The yoke turns on a robot's tower and carries its tilting camera head between two arms.

Datum: the turning axis and the yoke's underside; y runs rearward.

- Below: a thrust bearing, 25 x 42 mm, ball circle 33.5 mm. A hub inside it has four M3 screws on a 14 mm circle, and a central 6.5 mm hole for a spring and its screw.
- Tilt axis: across the yoke, 43 mm up. The head's servo has a 20 mm disc at each end, 36.6 mm apart over their faces, each with four M3 threads on a 14 mm circle and a central screw head.
- The head tilts 45 degrees down and 90 up. A plug in its right side, 18 mm long, stands out past the arm. When level it lies 12.2 to 16.8 mm ahead of the tilt axis.
- Two more things on the head swing in an arm's plane. At each side is a bracket screw's head, 3.8 mm across, 8.3 mm ahead of the tilt axis and 10.25 mm above it when level. At the right is the hood, whose lower rear edge then slants from 5.2 mm ahead and 12 mm up to 6 mm behind and 22.9 mm up.
- Either servo can stall at 2.9 N m.
- Yearly need: 1,500.

Two parallel arms on a flat base make a simple folded part, so the yoke is laser-cut from 1.5 mm S500MC steel and both arms are bent up over a mandrel. Their inner faces stand 36.6 mm apart, to meet the servo's discs.

The base reaches 17.7 mm from the axis at front and rear, just past the ball circle at 16.75 mm, so the bearing's ring is backed where the balls press.

A straight arm would meet the plug when the head looks down. The arms are therefore cranked rearward. Their front edge is cut at 45 degrees, 10.5 mm from the tilt axis, so the plug clears it by 1.7 mm at the lowest tilt. The arm's rounded end reaches 11.0 mm from the axis, and the bracket screws' heads pass at 11.3 mm. The 3.4 mm holes can use up 0.2 mm of that gap, so the head is swung through its range before the disc screws are tightened. At 90 degrees up, the slanting rear edge clears the hood by 1.5 mm.

The arm stays about 20 mm wide down to the bend. Either servo's stall bends an arm in its own plane with about 3 N m: 3,000 x 6 / (1.5 x 20²) = 30 MPa, a small part of the steel's strength.

The base is the weak place, and it decides the material. Past the bend the same moment twists the flat sheet: 3 x 3,000 / (20 x 1.5²) = 200 MPa in shear. Aluminium 5052-H32 yields at about 110 MPa, so a stall could twist the yoke for good. S500MC has a yield of 500 MPa and bears about 290 MPa in shear, and it takes the bends' inner radius of 1.5 mm. The yoke weighs 38 g in steel, about 25 g more than in aluminium. An electrocoat of about 0.02 mm keeps it from rusting and hardly narrows the gap to the bracket screws.

Each arm has four 3.4 mm holes round a cross-shaped opening for the central screw.

CAD program (CadQuery, mm):

```python
"""Yoke, of S500MC steel: a servo's stall would twist an aluminium base for good."""

from math import cos, radians, sin, tan
import cadquery as cq

CLEAR = {2: 2.4, 2.5: 2.9, 3: 3.4, 4: 4.5, 5: 5.3}  # clearance hole for each thread
DECK_T = 1.5
DECK_Z = 119
DISC_FACE = 19.1
IDLER_FACE = 17.5
DISC_CIRCLE = 14
TOWER_POST = 35
PAN_PLATE_T = 2
PAN_PLATE_Z = DECK_Z + TOWER_POST
THRUST_H = 11
YOKE_Z, TILT_Z = PAN_PLATE_Z + PAN_PLATE_T + THRUST_H, 210
YOKE_X = (DISC_FACE + IDLER_FACE) / 2


def polar(radius, angle, centre=(0, 0)):
    return centre[0] + radius * cos(radians(angle)), centre[1] + radius * sin(radians(angle))


def setback(thickness, angle):
    """From the outer apex of a bend to where the flat ends."""
    return 2 * thickness * tan(radians(angle) / 2)


def disc_holes():
    return [polar(DISC_CIRCLE / 2, 45 + 90 * k) for k in range(4)]


RETAINER_BORE = 6.5

t, square, axis = DECK_T, setback(DECK_T, 90), TILT_Z - YOKE_Z
edge = YOKE_X + t - square

base = (
    cq.Workplane("XY")
    .circle(17.7)
    .extrude(t)
    .intersect(cq.Workplane("XY").box(2 * edge - 3, 40, 4 * t))
    .union(cq.Workplane("XY").rect(2 * edge, 20).extrude(t))
    .pushPoints(disc_holes())
    .circle(CLEAR[3] / 2)
    .cutBlind(t)
    .pushPoints([(0, 0)])
    .circle(RETAINER_BORE / 2)
    .cutBlind(t)
)

centre = (edge, 2 * t)
bend = (
    cq.Workplane("XZ")
    .moveTo(edge, 0)
    .threePointArc(polar(2 * t, -45, centre), (edge + 2 * t, 2 * t))
    .lineTo(edge + t, 2 * t)
    .threePointArc(polar(t, -45, centre), (edge, t))
    .close()
    .extrude(10, both=True)
)

# (y, z) from the tilt axis; a corner's third number is its own radius
corners = [(10, square - axis, 0), (10, -36.5), (21, -25.5), (21, -6.2), (4.3, 10.5, 4), (-4.3, 10.5, 4), (-10.5, 4.3, 4), (-10.5, -4.3, 4), (1.8, -16.6, 3.5),
           (-10, -28.5), (-10, square - axis, 0)]
cheek = cq.Workplane("YZ", origin=(YOKE_X, 0, axis)).polyline([c[:2] for c in corners]).close().extrude(t)
for y, z, *own in corners:
    if r := own[0] if own else 2:
        corner = cq.selectors.NearestToPointSelector((YOKE_X + t / 2, y, axis + z))
        cheek = cheek.edges("|X").edges(corner).fillet(r)
cheek = (
    cheek.pushPoints(disc_holes())
    .circle(CLEAR[3] / 2)
    .cutBlind(t)
    .pushPoints([(0, 0)])
    .circle(8.2 / 2)
    .cutBlind(t)
)
for angle in (0, 90):
    cheek = cheek.pushPoints([(0, 0)]).slot2D(2 * 3.6 + 3.6, 3.6, angle).cutBlind(t)

side = bend.union(cheek)
result = base.union(side).union(side.mirror("YZ"))
```
